- Job: keep falling wafer chips off the ball screw of a slide whose carriage reaches round the cover on both sides.
- Datum: the slide's front face and centreline.
- It rests on two end plates, from 0 to 11 mm and from 308 to 323 mm. Nothing supports it between them.
- Front seat: 80.4 mm wide between raised ears; M3 threads at ±31.5, 4.5 from the front.
- Rear seat: 102.4 mm wide; M3 threads at ±41.5, 318.5 from the front.
- Behind the rear seat stands the drive block, fitted before the cover. Its front face is at 323 mm, from 5 to 62 mm right of the centreline, and rises 9.3 mm above the seat.
- The carriage runs from 24 to 291 mm. It has one face 1.2 mm below the seats and another 3.8 mm above them, and its sides are 104 mm apart.
- Load: its own weight and light chips. Dry indoor air.
- Yearly need: 200.

The cover has to live in a 5 mm gap, so it must be flat, thin and stiff enough not to sag across 297 mm. A 2.66 mm sheet of 5052-H32 leaves 1.2 mm below and 1.14 mm above. Its own weight bends it only about 0.06 mm. A 20 N press at mid-span would use up almost all the lower gap, so it is no handrest.

The outline is cut by laser. It is 102 mm wide, which leaves 1 mm to the carriage on each side, and narrows to 80 mm at the front to fit between the ears. It ends at 322.5 mm, 0.5 mm short of the drive block. Flush with the rear plate at 323 mm, it would have no gap there, and a cover that is cut or drilled slightly long at the rear would bind on the block before its screws seat. The rear holes stay over their threads at 318.5 mm, which leaves 0.6 mm of metal behind the countersinks.

The four M3 holes are drilled and countersunk in a jig. Flush heads keep the surface plain. Both faces have their edges broken, and the sheet is anodised.

The model, in CadQuery:

```python
"""Top cover."""

import cadquery as cq

CLEARANCE = {2: 2.4, 3: 3.4, 4: 4.5, 5: 5.5}
SUNK_HEAD = 6.72  # ISO 10642 M3


def both_sides(x, *ys):
    return [(side * x, y) for y in ys for side in (1, -1)]


def symmetric(half):
    """A closed outline from its right half. Corners are (x, y), anticlockwise."""
    return half + [(-x, y) for x, y in reversed(half)]


FRONT_T = 11
BODY_L = 297
REAR_T = 15
BODY_END = FRONT_T + BODY_L
REAR_END = BODY_END + REAR_T
COVER_X = 51
COVER_NECK_X = 40
COVER_NECK_L = 34
COVER_T = 2.66
COVER_FRONT_X = 31.5
COVER_REAR_X = 41.5
COVER_EDGE = 4.5
COVER_REAR_GAP = 0.5  # to the drive block: it takes up errors of cutting and drilling
COVER_OUTLINE = symmetric([(COVER_NECK_X, 0), (COVER_NECK_X, COVER_NECK_L), (COVER_X, COVER_NECK_L), (COVER_X, REAR_END - COVER_REAR_GAP)])
COVER_SPOTS = both_sides(COVER_FRONT_X, COVER_EDGE) + both_sides(COVER_REAR_X, REAR_END - COVER_EDGE)


def corners(x, y):
    """Picks the upright edges at (x, y) and (-x, y)."""
    return lambda e: abs(abs(e.Center().x) - x) < 0.01 and abs(e.Center().y - y) < 0.01


cover = (
    cq.Workplane("XY")
    .polyline(COVER_OUTLINE)
    .close()
    .extrude(COVER_T)
    .edges("|Z")
    .filter(corners(COVER_NECK_X, COVER_NECK_L))
    .fillet(4)
    .edges("|Z")
    .filter(corners(COVER_X, COVER_NECK_L))
    .fillet(1.5)
    .faces(">Z")
    .workplane(origin=(0, 0, COVER_T))
    .pushPoints(COVER_SPOTS)
    .cskHole(CLEARANCE[3], SUNK_HEAD, 90)
)

result = cover
```
